At the bottom of a forklift mast's innermost stage, one piece must tie the two rails together, carry a lift cylinder and take the chains that raise the stage. We build 40 a year.

Measure x from the rails' back faces, toward the truck's body, and y from the centreline.

- Rails: outer faces at y = ±143.4, with 50 mm of back face each to weld to.
- Cylinder: 78 across, axis at x = 25, y = 0. It stands on top, with a 29.8 spigot below, and presses down with 20 kN, or 28 at the relief valve's setting.
- Chain anchors: M16, screwed in from above at x = 35, y = ±128.6. They pull up with half of that load each, plus the stage's weight.
- Two small clip posts weld on top at x = 17 to 27, y = ±(58 to 86).

The carriage passes at x = −18, but the arm of its draw-wire encoder slants out from there, at y = −48, to x = −7 at y = −78, and the roller on the arm's end and the wire itself come to x = −4, at y = −76 to −86. The next stage leaves room to x = 115 and y = ±145.

The cylinder pushes down in the middle and the chains pull up near the ends, so the foot is a beam. At the relief setting its moment is 14 kN × 128.6 mm = 1.8 kN m.

It is one S355 plate, 38.1 thick, plasma-cut, then drilled, tapped and welded between the rails. In the middle it is 104 wide, less the 30 mm hole for the spigot. That section carries about 100 MPa, and 72 with the rated load. Thick plate also gives the chain anchors thread to spare.

The outline follows the load. It is widest under the cylinder, from x = −14 to 90, so the whole barrel stands on steel, and it still clears the carriage by 4 mm. Toward the rails it narrows to 60, where the moment is small. There it lies against the rails' back faces and ends flush with their outer faces, inside the next stage.

The part in FreeCAD (millimetres):

```python
"""Inner foot. Here the rails' back faces lie at x = -15, so the brief's x is 15 more than the program's; the underside is z = 0."""

import FreeCAD as App
import Part
from FreeCAD import Vector

T19 = 19.05
T25 = 25.4
T38 = 38.1
SIDES = (-1, 1)  # right, left
rail_x, rail_depth, rail_flange, rail_wall = -85, 140, 50, T19  # its track and the back of its web are greased, not painted
roller_height = 33
rail_pitch = rail_wall + roller_height + 0.15
rail_back = rail_x + rail_depth / 2
web_y = [300 - k * rail_pitch for k in range(5)]  # outer faces of the four stages and of the carriage
free_x = 10
spigot_d = 30
crosshead_t = T25
sheave_x = 80
chain_r = 60
sheave_w = 34
heavy_sheave_w = 42
second_y, third_y = 211, web_y[2] - rail_flange
chain_y = [second_y - heavy_sheave_w / 2, third_y - sheave_w / 2, (crosshead_t + sheave_w) / 2]


def both_sides(*half):
    """An outline that is the same on both sides of its x axis."""
    corners = [Vector(x, y, 0) for x, y in half]
    corners += [Vector(x, -y, 0) for x, y in half[::-1]]
    return Part.Face(Part.makePolygon(corners + corners[:1]))


def round_corners(shape, x, y, radius):
    """Rounds the upright edges at (x, y) and (x, -y)."""
    middles = [Vector(x, s * y, T38 / 2) for s in SIDES]
    edges = [e for e in shape.Edges if any(e.CenterOfMass.distanceToPoint(m) < 0.01 for m in middles)]
    return shape.makeFillet(radius, edges)


def holes(shape, d, at):
    tools = [Part.makeCylinder(d / 2, T38 + 2, Vector(x, y, -1)) for x, y in at]
    return shape.cut(tools)


p = both_sides((free_x - 39, 30), (rail_back, 50), (rail_back, web_y[3]), (45, web_y[3]), (45, 85), (75, 55)).extrude(Vector(0, 0, T38))
p = round_corners(p, 45, web_y[3], 8)
p = round_corners(p, 75, 55, 20)
p = holes(p, 16, [(sheave_x - chain_r, s * chain_y[1]) for s in SIDES])
p = holes(p, spigot_d, [(free_x, 0)])

result = p
Part.show(result)
```
